At the top rear of a kitchen base cabinet, two uprights 839 mm apart must be tied together while the top stays open, because large trays are lowered in there later. From the tie's rear edge, against which a 3 mm back is nailed, each upright presents a cam bolt at 37 mm, whose head is gripped 34 mm from the upright, and an 8 mm dowel at 69 mm that stands out 19 mm, both 9 mm below the top face. The worktop presses with 80 N on each of two pads, 92 mm from the ends, and is screwed down from below; 50,000 are made a year.

A strip ties the uprights and leaves the rest of the top open. It is MDF, 839 x 88 x 18 mm, sawn, bored and painted. The 88 mm width holds both fittings at each end, with 19 mm of board beyond the dowel's centre.

Cam bores are 15 mm across and 13.5 mm deep. They open upward, so the cams can be turned from above before the worktop goes on, and 4.5 mm of board stays below them. An 8 mm bore runs 30 mm in from each end to meet the cam, and the dowel's bore is 20 mm deep. Two 6 mm through holes take the worktop screws.

The pads bend the strip by 80 x 92 = 7.4 N·m. Over 88 x 18² / 6 = 4,750 mm³ that is 1.5 MPa. It gives about 2 mm at the pads, so a stiff worktop passes most of its load to the uprights.

CAD program (CadQuery, mm):

```python
"""Rear rail, top face up. x = 0 is the back's outer face, 3 mm behind the rail's rear edge."""

import cadquery as cq

LENGTH = 875
BOARD, BACK = 18, 3
SPAN = LENGTH - 2 * BOARD
RAIL_W, WORKTOP_HOLE = 88, 6
GRID, CAM_IN, CAM_SET = 32, 37, 34
DOWEL_D = 8
CAM_D = 15
CAM_DEPTH = 13.5
BOLT_BORE = 30
DOWEL_BORE = 20
REAR_SEAT = (BACK + CAM_IN, BACK + CAM_IN + GRID)

cam, dowel = REAR_SEAT
screw_set = CAM_SET + GRID

top = cq.Workplane("XY", origin=(0, 0, BOARD))
near_end = cq.Workplane("XZ", origin=(0, 0, BOARD / 2))
far_end = cq.Workplane("ZX", origin=(0, SPAN, BOARD / 2))

result = (
    cq.Workplane("XY", origin=(BACK, 0, 0))
    .box(RAIL_W, SPAN, BOARD, centered=False)
    # cams and worktop screws
    .copyWorkplane(top)
    .pushPoints([(cam, CAM_SET), (cam, SPAN - CAM_SET)])
    .hole(CAM_D, CAM_DEPTH)
    .copyWorkplane(top)
    .pushPoints([(cam, screw_set), (cam, SPAN - screw_set)])
    .hole(WORKTOP_HOLE, BOARD)
    # bolts and dowels in both ends
    .copyWorkplane(near_end)
    .pushPoints([(cam, 0)])
    .hole(DOWEL_D, BOLT_BORE)
    .copyWorkplane(near_end)
    .pushPoints([(dowel, 0)])
    .hole(DOWEL_D, DOWEL_BORE)
    .copyWorkplane(far_end)
    .pushPoints([(0, cam)])
    .hole(DOWEL_D, BOLT_BORE)
    .copyWorkplane(far_end)
    .pushPoints([(0, dowel)])
    .hole(DOWEL_D, DOWEL_BORE)
)
```
